Each side of a robot's control cabinet needs a door to the fuses and controllers. 120 a year; indoor use, opened by electricians.

Datum: the opening's front edge, the base plate's top, and the cabinet's outer side face.
- The opening is 420 mm long and 411 mm high. The fixed skins at both ends are flush with the side face.
- The frame's outer face is 25 mm in, along the top and bottom of the opening.
- Two hinges sit at 75 and 335 mm height, their pins 410 mm back and 7 mm in. Their steel wings, 50 mm high and 35 mm long, reach forward from the pin and are welded to the door's inside.
- A quarter-turn latch with a 19 mm neck goes 44 mm back, 205 mm up.

The door swings out about 110°. It must look flush, feel stiff and keep dust out along top and bottom.

A flat 1.5 mm sheet of this size would flap. Flanges along top and bottom stiffen it; at 25 mm deep they also shut against the frame and keep dust out.

The door is 415 x 408 mm, with gaps of 1 to 3 mm round it. The flanges stop 30 mm short of the rear edge. Behind the hinge pins they would swing inward and strike the frame. The last strip is therefore flat and 3 mm shorter at top and bottom, clear of the bends. Over those 30 mm the sheet alone does not keep dust out: the gap is 4 mm at the bottom and 5 mm at the top, with no flange behind it. So a block of soft self-adhesive foam, 30 mm long, 20 mm high and 25 mm thick, is stuck to the strip's inside at top and at bottom after coating, close against the flange's end and standing 6 mm past the strip's edge. It fills the 23.5 mm to the frame and is pressed 2 mm by the base plate, 1 mm by the opening's top edge. It swings with the door; fixed to the cabinet, it would be torn by the strip's end, which swings inward behind the pins.

DC01 folds cleanly to the small 1.5 mm inside radius and takes the hinges' welds. The blank is laser-cut with its 19.3 mm latch hole, bent twice, welded and then powder-coated.

Latch and hinges lie symmetrically about mid-height. I keep the sheet and its foam symmetrical too, so one door, turned over, fits either side.

The model, in CadQuery:

```python
"""Door. Drawn for the +x side, with z = 0 at its middle; the other side's is turned over. Its flanges shut against the frame.
The cabinet's side face is at x = 275, the opening's front edge at y = -190 with y running back, and the base plate's top at z = -205."""

import cadquery as cq

CAB_W = 550
SKIN_T = 1.5
SKIN_Z = 296
SKIN_TOP = 704
DOOR_Y = -190
LATCH_Y = -146
FRAME_X = 230
TUBE = 40
HINGE_AT = (268, 220)
DOOR_GAP = 2


def block(x0, x1, y0, y1, z0, z1):
    return cq.Workplane("XY", origin=(x0, y0, z0)).box(x1 - x0, y1 - y0, z1 - z0, centered=False)


DOOR_END = HINGE_AT[1] + 7

x, half, t, lip = CAB_W / 2, (SKIN_TOP - SKIN_Z) / 2, SKIN_T, FRAME_X + TUBE / 2
front, back = DOOR_Y + DOOR_GAP, DOOR_END - 30

inside = block(lip, x - t, front, back, t - half, half - t).edges("|Y and >X").fillet(t)
door = (
    block(lip, x, front, back, -half, half)
    .edges("|Y and >X")
    .fillet(2 * t)
    .cut(inside)
    .union(block(x - t, x, DOOR_END - 31, DOOR_END, 2 * t - half, half - 2 * t))  # foam, stuck inside this strip after coating, closes its top and bottom
    .cut(cq.Workplane("YZ", origin=(x, LATCH_Y, 0)).circle(19.3 / 2).extrude(-t))
)

result = door
```
